Outer cover for a robot vacuum's left wheel arm, 100,000 a year. From the arm's pivot axis, in mm: u toward the axle, v up, w outboard.

The gear case ends at w 13.6. Its rim has radius 15.2 at u 0 and 18 from u 18.6 to 55.8, wall 1.8, with pilots for 2.2 screws at (5, ±14.6) and (46.5, ±16.2). Support two 2 mm pins, ending at w 12.5 (u 18.6) and 15.1 (u 37.2); their gears end at w 9.6 and 13.1. Hold the axle's bush, 8 × 4, from w 12.9, under 35 N. The axle's gear ends at w 13.1, with a recess 13 wide round the bush, down to w 12.7.

The arm swings 26° in a housing bore of 8.4, w 18.2 to 20.2, under 25 N. A spring pulls toward the axle with 10 N at v 27, w 8.5, above a roof slot (u −4.7 to 15.66, v 19.3 to 21.3, w 2.6 to 17.9). The slot's end stops the drop; just then, press a switch lever at u 16.3, v 25, w 16.

This cover holds shaft centres, carries half the pivot and takes the spring, so it must be stiff and wear well. I mould it in one piece in nylon with 30% glass.

The plate is 1.8 mm thick and follows the case's rim. A curved lip round the pivot end centres it before the screws go in. Two 5 mm bosses with blind holes take the pins and end 0.15 mm from the gears. A 12 mm boss leaves 2 mm round the bush and closes the axle's end against hair.

An 8 mm trunnion turns in the housing: 25 N on 8 × 2 mm is 1.6 MPa.

A horn rises to v 30 through the slot. Its sloping edge meets the slot's end at 26°, and by then its tip, 3.8 mm thick, has pressed the switch lever home. The spring hooks on a 4 mm peg that points inboard. With 10 N acting 5.1 mm from its root, the peg sees 8 MPa.

The part in CadQuery (millimetres):

```python
"""Left gear cover."""

import math
import cadquery as cq

SIDES = (1, -1)
DRAFT = 0.6
CLEAR = {2.9: 3.2, 2.2: 2.5}
MODULE = 0.6
PINION_TEETH = 13
WHEEL_TEETH = 49
STAGE = MODULE * (PINION_TEETH + WHEEL_TEETH) / 2
ARM_L = 3 * STAGE
ARM_X = 121.5
ARM_R = (15.2, 18)
ARM_SEAM = 13.6
ARM_TOP = 15.4
ARM_SCREWS = [(u, s * v) for u, v in ((5, 14.6), (2.5 * STAGE, 16.2)) for s in SIDES]
GEAR_LEVELS, PIN_FEET, PIN_L, CLUSTER_W = (2.2, 5.7, 9.1), (-1.5, 1.1), 14, 7.4
TRUNNION_D = 8
AXLE_BUSH, BUSH_LEVELS = (8, 5, 4), (-2.2, 12.9)
HORN_H = 27
HORN_FRONT = 4.2
HORN_TIP = (3.5, 30)
WELL_X = (103.5, 139.7)


def level(z):
    return cq.Workplane("XY", origin=(0, 0, z))


def drafted(spot, d, z0, z1):
    """A round post or hole, d across at z0, drawn in by the draft on its way to z1."""
    high = abs(z1 - z0)
    end = d / 2 - high * math.tan(math.radians(DRAFT))
    way = cq.Vector(0, 0, math.copysign(1, z1 - z0))
    return cq.Workplane(obj=cq.Solid.makeCone(d / 2, end, high, cq.Vector(*spot, z0), way))


def bore(x, d, mouth, floor):
    """An upright cored hole with a lead-in of 0.3 at the mouth."""
    profile = [(0, mouth), (d / 2 + 0.3, mouth), (d / 2, mouth + 0.3), (d / 2, floor), (0, floor)]
    return cq.Workplane("XZ", origin=(x, 0, 0)).polyline(profile).close().revolve(360, (0, 0), (0, 1))


shoulder, mouths = WELL_X[1] - 0.3 - ARM_X, [z + CLUSTER_W + 0.15 for z in GEAR_LEVELS[:2]]
horn = [(-HORN_FRONT, 12), (9, 12), HORN_TIP, (-HORN_FRONT, HORN_TIP[1])]
switch_horn = [(-HORN_FRONT, 10), (1.5, 10), (1.5, 20), (HORN_TIP[0], 24), *horn[2:]]

# the plate's edge is drawn taut round its end circles
small, large = ARM_R
lean = (large - small) / STAGE
rise = math.sqrt(1 - lean * lean)
cover = (
    level(ARM_SEAM)
    .moveTo(-small * lean, small * rise)
    .lineTo(STAGE - large * lean, large * rise)
    .tangentArcPoint((STAGE, large), relative=False)
    .lineTo(ARM_L, large)
    .threePointArc((ARM_L + large, 0), (ARM_L, -large))
    .lineTo(STAGE, -large)
    .tangentArcPoint((STAGE - large * lean, -large * rise), relative=False)
    .lineTo(-small * lean, -small * rise)
    .threePointArc((-small, 0), (-small * lean, small * rise))
    .close()
    .extrude(ARM_TOP - ARM_SEAM)
)
for spot in ARM_SCREWS:
    cover = cover.union(level(ARM_SEAM).center(*spot).circle(2.4).extrude(ARM_TOP - ARM_SEAM))

cover = (
    cover
    .union(level(ARM_SEAM).polyline(horn).close().extrude(ARM_TOP - ARM_SEAM))
    .union(level(ARM_TOP).polyline(switch_horn).close().extrude(shoulder - 0.5 - ARM_TOP))  # its tip presses the drop switch
    .union(drafted((-1, HORN_H), 4, ARM_SEAM, 3.5))  # the spring's eye goes over this peg
    .union(level(ARM_TOP).circle(6).extrude(shoulder - ARM_TOP))
    .union(level(shoulder).circle(TRUNNION_D / 2).extrude(3))
    .cut(drafted((0, 0), 4.5, ARM_SEAM, shoulder + 1))
    .union(level(BUSH_LEVELS[1]).center(ARM_L, 0).circle(6).extrude(shoulder + 0.1 - BUSH_LEVELS[1]))
    .union(drafted((STAGE, 0), 5, ARM_SEAM, mouths[0]))
    .union(level(mouths[1]).center(2 * STAGE, 0).circle(2.5).extrude(ARM_TOP + 2 - mouths[1]))
)

wall = small - 1.9
lip = (
    cq.Workplane("XZ")
    .polyline([
        (wall - 1.3, ARM_SEAM),
        (wall, ARM_SEAM),
        (wall - 0.05, ARM_SEAM - 1.5),
        (wall - 0.5, ARM_SEAM - 2),
        (wall - 1.2, ARM_SEAM - 2),
    ])
    .close()
    .revolve(140, (0, 0), (0, 1))
    .rotate((0, 0, 0), (0, 0, 1), 110)
)
cover = cover.union(lip)  # a lip centres it in the case

for k, (mouth, foot) in enumerate(zip(mouths, PIN_FEET), 1):
    cover = cover.cut(bore(k * STAGE, 2.06, mouth, foot + PIN_L + 0.1))
cover = cover.cut(bore(ARM_L, AXLE_BUSH[0] - 0.04, BUSH_LEVELS[1], BUSH_LEVELS[1] + AXLE_BUSH[2]))
cover = cover.cut(level(ARM_SEAM).pushPoints(ARM_SCREWS).circle(CLEAR[2.2] / 2).extrude(ARM_TOP - ARM_SEAM))

result = cover
```
